A tracked vehicle's rear idler is held on a sliding yoke, which a coil spring pushes back to keep the belt taut. We need the piece that supports the spring's front end and stops the yoke when the drive pulls it forward with 3.0 kN. It sits on an M10 jack screw against a nut 16 mm across flats, inside a 25 mm bore. The spring is 23.5 mm outside, of 4 mm wire, and pushes with 625 N when it is 55 mm long, which is where the yoke must stop; from there the yoke can move 5 mm away. The yoke's aluminium face has an 11 mm hole for the screw. Forty a year, in mud and grease.

One turned piece does both jobs: a flange for the spring and a tube inside it for the stop. The tube stands 55 mm above the flange, the spring's length at the stop, so the yoke lands on steel and the spring never takes the drive's pull.

The bore is 10.5 mm to slide on the M10 screw. The outside is 14.5 mm, half a millimetre clear of the coils all round. At the yoke's face, between its 11 mm hole and the tube's chamfer, 57 mm² are left: 3,000 / 57 = 53 MPa, which the aluminium there stands. The tube itself has 38 MPa.

The flange is 24 mm across, to pass the 25 mm bore, and 3 mm thick. I take C45 because the tube's end is struck whenever the drive pulls, and plate it against rust.

The model, in CadQuery:

```python
"""Spring guide. The idler's spring stands on its flange. Its end is the yoke's front stop, and takes the drive's pull."""

import cadquery as cq

IDLER_SPRING_D = 23.5
IDLER_SPRING_WIRE = 4
IDLER_SPRING_L = 55
SPRING_ROOM_D = 25
GUIDE_FLANGE_T = 3


bore, r, flange = 5.25, IDLER_SPRING_D / 2 - IDLER_SPRING_WIRE - 0.5, SPRING_ROOM_D / 2 - 0.5
guide = (
    cq.Workplane("XY")
    .circle(flange)
    .extrude(GUIDE_FLANGE_T)
    .faces("<Z")
    .edges()
    .chamfer(0.5)
    .faces(">Z")
    .workplane()
    .circle(r)
    .extrude(IDLER_SPRING_L)
    .faces(">Z")
    .edges()
    .chamfer(0.3)
    .faces(">Z")
    .workplane()
    .hole(2 * bore)
)

result = guide
```
